In a hand-cranked pasta machine, noodle cutters work in pairs that must turn at equal speed in opposite directions. Design the gear that sits on the end of each cutter, used alike on both shafts of a pair. The axes are 16 mm apart, and the nearest shaft of the next pair, with the same gear on it, is 21 mm away. The shaft offers a knurled seat of 8.02 mm diameter and 5.2 mm length, beginning at a 10.75 mm shoulder that stands 0.4 mm outside the frame plate. Half of the crank's 4 N m peak, 2 N m, passes through the mesh. The gears run behind a cover, slowly, with some flour dust and nobody to oil them. Six go into each machine, so 300,000 a year.

Equal speed at 16 mm centres means a 16 mm pitch circle. Sixteen teeth of module 1 give it, and the 18 mm tips stay 3 mm clear of the next pair's gear.

The tooth force is 2 N m / 8 mm = 250 N. On the full 5.2 mm of the seat, the Lewis formula gives 250 / (5.2 × 1 × 0.295), about 160 MPa, before the press fit adds its share. So the roots are rounded with small ovals instead of sharp corners, and 2.7 mm of steel remains between root and bore.

At 300,000 a year, pressing and sintering is the natural process. The gear has one outline from face to face, and a plain 8 mm bore that presses onto the knurl. Its pores are filled with food-grade oil, which replaces oiling in use. Each tooth is 0.06 mm thin, so that a pair turns freely despite tolerances.

CAD program (CadQuery, mm):

```python
"""Cutter gear."""

from math import acos, cos, pi, radians, sin, tan
import cadquery as cq

SEAT_D = 8
GEAR_W = 5.2
CUTTER_GEAR = dict(module=1, teeth=16, tip=18, root=13.4, thin=0.06, relief=(0.6, 0.65))


def make_gear(bore, module, teeth, tip, root, thin, relief):
    """A 20 degree involute spur gear. thin comes off each tooth; relief is the oval that rounds each root; bore is the diameter."""
    base = module * teeth / 2 * cos(radians(20))
    involute = lambda r: tan(acos(base / r)) - acos(base / r)
    half = lambda r: (pi * module / 2 - thin) / (module * teeth) + involute(module * teeth / 2) - involute(r)
    flank = [(r * cos(half(r)), r * sin(half(r))) for r in (base + (tip / 2 - base) * (k / 7) ** 2 for k in range(8))]
    other_flank = [(x, -y) for x, y in reversed(flank)]
    foot = (root / 2 - 1, (root / 2 - 1) * tan(half(base)))
    tooth = (
        cq.Workplane("XY")
        .moveTo(*foot)
        .lineTo(*flank[0])
        .spline(flank[1:], includeCurrent=True)
        .threePointArc((tip / 2, 0), other_flank[0])
        .spline(other_flank[1:], includeCurrent=True)
        .lineTo(foot[0], -foot[1])
        .close()
        .extrude(GEAR_W)
    )
    gear = cq.Workplane("XY").circle(root / 2 + relief[0]).circle(bore / 2).extrude(GEAR_W)
    for i in range(teeth):
        gear = gear.union(tooth.rotate((0, 0, 0), (0, 0, 1), 360 / teeth * i))
    roots = (
        cq.Workplane("XY")
        .polarArray(root / 2 + relief[0], 180 / teeth, 360, teeth)
        .ellipse(*relief)
        .extrude(GEAR_W)
    )
    return gear.cut(roots)


result = make_gear(SEAT_D, **CUTTER_GEAR)
```
